Resting on a feed sleeve's Ø31 mm flange, this piece couples a ratchet to a spindle and carries the clutch dog. Heights are from its underside. A nut on the spindle, 13 mm across flats and 4 mm high, stands in its centre. A Ø12.95 mm shank comes down from above to 6.5 mm, and a Ø3.5 × 30 mm spring pin crosses both shank and spindle at 10 mm. The handle's Ø33 mm hub turns on top from 19 mm, with a Ø26.6 mm recess 2.7 mm deep to centre it. At 11.7 mm radius the dog, Ø3.9 mm with a Ø4.8 mm head from 5 to 6.2 mm, reaches 2 mm below the underside; over it go a Ø3.8 mm spring, 6.6 mm long, and an M6 × 5 set screw. Torque is 10 N m at most, so the dog's side load stays under 860 N. Oiled; 4,000 a year.

Everything here is a diameter or a drilled hole, so I turn it from C45, drill it, then blacken and oil it. It is Ø33 mm, flush with the hub, and 19 mm high, with a Ø26.4 × 2.5 mm journal on top that centres the handle with 0.1 mm play a side.

A Ø15.6 × 4.5 mm pocket below clears the nut's corners, and a Ø13 mm bore takes the shank. The dog's guide is Ø4.1 mm and 5 mm long. There the bore steps to Ø5 mm, and the step stops the dog's head. The top 8 mm is tapped M6 for the plug, with 1.8 mm of wall outside it. A Ø6.4 mm relief through the journal lets the plug in.

The pin's hole is turned 30° from the dog, which leaves about 1.3 mm at the thinnest place, beside the plug's thread. The Ø33 mm body also hides the ends of the 30 mm pin.

The part in CadQuery (millimetres):

```python
"""Collar."""

import math

import cadquery as cq

EDGE = 0.5
DRAW_NUT_H = 4
COLLAR_Z = 94.5
COLLAR_D, COLLAR_H, COLLAR_EDGE = 33, 19, 0.7
DRAW_ROOM_D, DRAW_ROOM_H = 15.6, DRAW_NUT_H + 0.5
DOG_R = 11.7
DOG_GUIDE = 5
DOG_HOLE = 4.1
DOG_BORE = 5
PLUG_D = 6
PLUG_TAP = 8
PLUG_ROOM = 6.4
PIN_D = 3.5
PIN_Z = 104.5
PIN_WAY = (math.cos(math.radians(-30)), math.sin(math.radians(-30)), 0)
LAND_D, LAND_H, RUN = 26.6, 2.7, 0.2  # the handle's recess, and how much less the journal has in diameter and height
JOURNAL_D, JOURNAL_H, JOURNAL_EDGE = LAND_D - RUN, LAND_H - RUN, 0.3
SHANK_D = 13


def rod(d, z0, z1, x=0):
    """A cylinder from z0 to z1, upright at x."""
    return cq.Workplane("XY", origin=(x, 0, z0)).circle(d / 2).extrude(z1 - z0)


def pin_hole(z):
    plane = cq.Plane(origin=(0, 0, z), xDir=(0, 0, 1), normal=PIN_WAY)
    return cq.Workplane(plane).circle(PIN_D / 2).extrude(COLLAR_D, both=True)


top = COLLAR_H + JOURNAL_H
collar = (
    rod(COLLAR_D, 0, COLLAR_H)
    .edges("%CIRCLE")
    .chamfer(COLLAR_EDGE)
    .union(rod(JOURNAL_D, COLLAR_H, top))
    .faces(">Z")
    .edges()
    .chamfer(JOURNAL_EDGE)
    .faces(">Z")
    .workplane()
    .hole(SHANK_D)
    .faces(">Z")
    .edges(cq.selectors.RadiusNthSelector(0))
    .chamfer(EDGE)
    .cut(rod(DRAW_ROOM_D, 0, DRAW_ROOM_H))
    .cut(rod(DOG_HOLE, 0, DOG_GUIDE, DOG_R))
    .cut(rod(DOG_BORE, DOG_GUIDE, COLLAR_H, DOG_R))
    .cut(rod(PLUG_D, COLLAR_H - PLUG_TAP, COLLAR_H, DOG_R))  # M6
    .cut(rod(PLUG_ROOM, COLLAR_H, top, DOG_R))
    .cut(pin_hole(PIN_Z - COLLAR_Z))
)

result = collar
```
